The last joint of a robot's wrist gets its motion through a small right-angle gear pair. This is the driven gear; its mate is cut on the input shaft.

- Mate: module 2.5, 18 teeth, 25° flanks, ratio 1:1, shafts at 90°.
- Distances from the point where the shafts cross: a retaining ring and shim hold the front face at 16.5 mm. Behind, a shim and a thrust washer, both with 25 mm bores, fill 26.5 to 28.5 mm.
- Cross shaft: spline 17 × 0.5, 32 teeth, 25° flanks.
- A larger mitre pair meshes round this one about the same point. Its teeth start 33.4 mm out along the pitch cone.
- Peak torque 53 Nm in both directions, in oil.
- We have no bevel-gear machine and no tooth grinder. 1,200 gears a year.

With no bevel-gear machine, the teeth are straight and milled one by one in a turned blank. They run from 67% to the full length of the pitch cone, which ends at 31.8 mm and so stays 1.6 mm inside the larger pair. The tips' corners are cut back as well.

53 Nm at a mean radius of 18.8 mm is 2.8 kN on the teeth. That calls for case-hardened 16MnCr5. Only the teeth are hardened, so the broached spline stays tough. It is a press fit on the shaft's tips and flanks, which leaves no play there.

The hub is 36 mm across to 26.5 mm, where the shim bears, then steps down to 25 mm and carries shim and washer. Changing that shim sets the mesh, which takes out what hardening moves.

The part in CadQuery (millimetres):

```python
"""Small mitre gear."""

import cadquery as cq
from math import acos, cos, degrees, radians, sin, sqrt, tan

PRESS = 0.03
LEAD_IN = 0.5
SHIM = 0.5  # picked at assembly, to set a bearing pair's preload or a mitre pair's play

# The mitre's teeth
MODULE, TEETH, ANGLE = 2.5, 18, 25
TOE = 0.67  # its share of the cone
HEEL = 1.4  # how far its corner is cut back
PHASE = 0.75  # the first gap's place, in pitches
PITCH = MODULE * TEETH / 2
MITRE_ADDENDUM, MITRE_DEDENDUM = 0.85, 1.1  # in modules
MITRE_CORNER, MITRE_BACKLASH = 1.4, 0.05  # off each tooth as cut; the shims take most of it out

SHAFT_D = 25
SMALL_FACE = 16.5
SMALL_END = 26.5
SMALL_BACK = SMALL_END + SHIM  # each small mitre stands on a shim of its own

# The socket's spline, after DIN 5480, with the depth and flank angle of the shop's hob
CROSS_D = 17
SPLINE_MODULE, SPLINE_TEETH, SPLINE_SHIFT, SPLINE_ANGLE, SPLINE_PLAY = 0.5, 2 * CROSS_D - 2, -0.1, 25, 0.02
SPLINE_TIP = SPLINE_MODULE * (SPLINE_TEETH / 2 + 1 + SPLINE_SHIFT)
SPLINE_ROOT = SPLINE_TIP - 2.25 * SPLINE_MODULE
HUB_BORE = round(2 * SPLINE_TIP - 4 * SPLINE_MODULE, 2)


def polar(radius, angle):
    return radius * cos(radians(angle)), radius * sin(radians(angle))


def half_tooth(module, teeth, shift, angle, play, radius):
    """Half the angle that an involute tooth takes at a radius."""
    pitch, lean = module * teeth / 2, radians(angle)
    roll = acos(min(1, pitch * cos(lean) / radius))
    return 90 / teeth + degrees((shift * tan(lean) - play / 2) * module / pitch + tan(lean) - lean - tan(roll) + roll)


def on_cone(height, share=1):
    """The (radius, level) so high over the pitch cone, at a share of the way from the apex to the heel."""
    return (PITCH + height / sqrt(2)) * share, (PITCH - height / sqrt(2)) * share


def chamfered(points):
    """A closed outline of (radius, level, chamfer) points, with its corners cut."""
    out = []
    for k, (r, z, size) in enumerate(points):
        if not size:
            out.append((r, z))
            continue
        here = cq.Vector(r, z)
        for near in (points[k - 1], points[(k + 1) % len(points)]):
            p = here + (cq.Vector(*near[:2]) - here).normalized() * size
            out.append((p.x, p.y))
    return out


# The blank; the tips' corners are cut back, so that nested gears pass each other
toe_root = on_cone(0, TOE)
toe_tip = on_cone(MITRE_ADDENDUM * MODULE, TOE)
heel_tip = on_cone(MITRE_ADDENDUM * MODULE)
heel_root = on_cone(-1.3 * MODULE)
profile = [
    (sum(toe_root) - SMALL_FACE, SMALL_FACE, 0),
    (*toe_tip, MITRE_CORNER),
    (*heel_tip, HEEL),
    (*heel_root, 0),
    (36 / 2, heel_root[1], 0),
    (36 / 2, SMALL_END, LEAD_IN),
    (SHAFT_D / 2, SMALL_END, 0),
    (SHAFT_D / 2, SMALL_BACK + 1, LEAD_IN),
    (HUB_BORE / 2, SMALL_BACK + 1, LEAD_IN),
    (HUB_BORE / 2, SMALL_FACE, LEAD_IN),
]
blank = cq.Workplane("XZ").polyline(chamfered(profile)).close().revolve(360, (0, 0, 0), (0, 1, 0))


def socket_half(radius):
    """A hub is a press fit on the tips and flanks of its spline."""
    half = half_tooth(SPLINE_MODULE, SPLINE_TEETH, SPLINE_SHIFT, SPLINE_ANGLE, SPLINE_PLAY, radius)
    return half - degrees(PRESS / 2 / radius)


outer = SPLINE_TIP - PRESS / 2
root_half, outer_half = socket_half(SPLINE_ROOT), socket_half(outer)
socket = cq.Workplane("XY", origin=(0, 0, SMALL_FACE - 1)).moveTo(*polar(SPLINE_ROOT, root_half - 360 / SPLINE_TEETH))
for k in range(SPLINE_TEETH):
    middle = 360 * k / SPLINE_TEETH
    socket = (
        socket.lineTo(*polar(SPLINE_ROOT, middle - root_half))
        .lineTo(*polar(outer, middle - outer_half))
        .threePointArc(polar(outer, middle), polar(outer, middle + outer_half))
        .lineTo(*polar(SPLINE_ROOT, middle + root_half))
    )
socket = socket.close().extrude(SMALL_BACK + 2 - SMALL_FACE + 1)


def mitre_flank():
    """Four points (height, across) on one flank of a gap at the heel, from the equivalent spur gear."""
    teeth = TEETH * sqrt(2)
    pitch = MODULE * teeth / 2
    points = []
    for k in (-0.6, 0.1, MITRE_ADDENDUM + 0.2):
        r = pitch + MODULE * k
        x, y = polar(r, 180 / teeth - half_tooth(MODULE, teeth, 0, ANGLE, MITRE_BACKLASH / MODULE, r))
        points.append((x - pitch, y))
    return [(-MITRE_DEDENDUM * MODULE, points[0][1] - 0.05 * MODULE), *points]


def gap_section(share):
    """The outline of a gap, square to the pitch cone."""
    left, right = ([(height * share, side * across * share) for height, across in mitre_flank()] for side in (1, -1))
    plane = cq.Plane(origin=(PITCH * share, 0, PITCH * share), xDir=(1, 0, -1), normal=(1, 0, 1))
    return (
        cq.Workplane(plane)
        .moveTo(*right[0])
        .lineTo(*left[0])
        .lineTo(*left[1])
        .threePointArc(left[2], left[3])
        .lineTo(*right[3])
        .threePointArc(right[2], right[1])
        .close()
        .val()
    )


gap = cq.Solid.makeLoft([gap_section(TOE - 0.1), gap_section(1.1)], True)
gaps = cq.Workplane("XY").newObject(
    [gap.rotate(cq.Vector(0, 0, 0), cq.Vector(0, 0, 1), 360 * (k + PHASE) / TEETH) for k in range(TEETH)]
)

result = blank.cut(gaps).cut(socket)
```
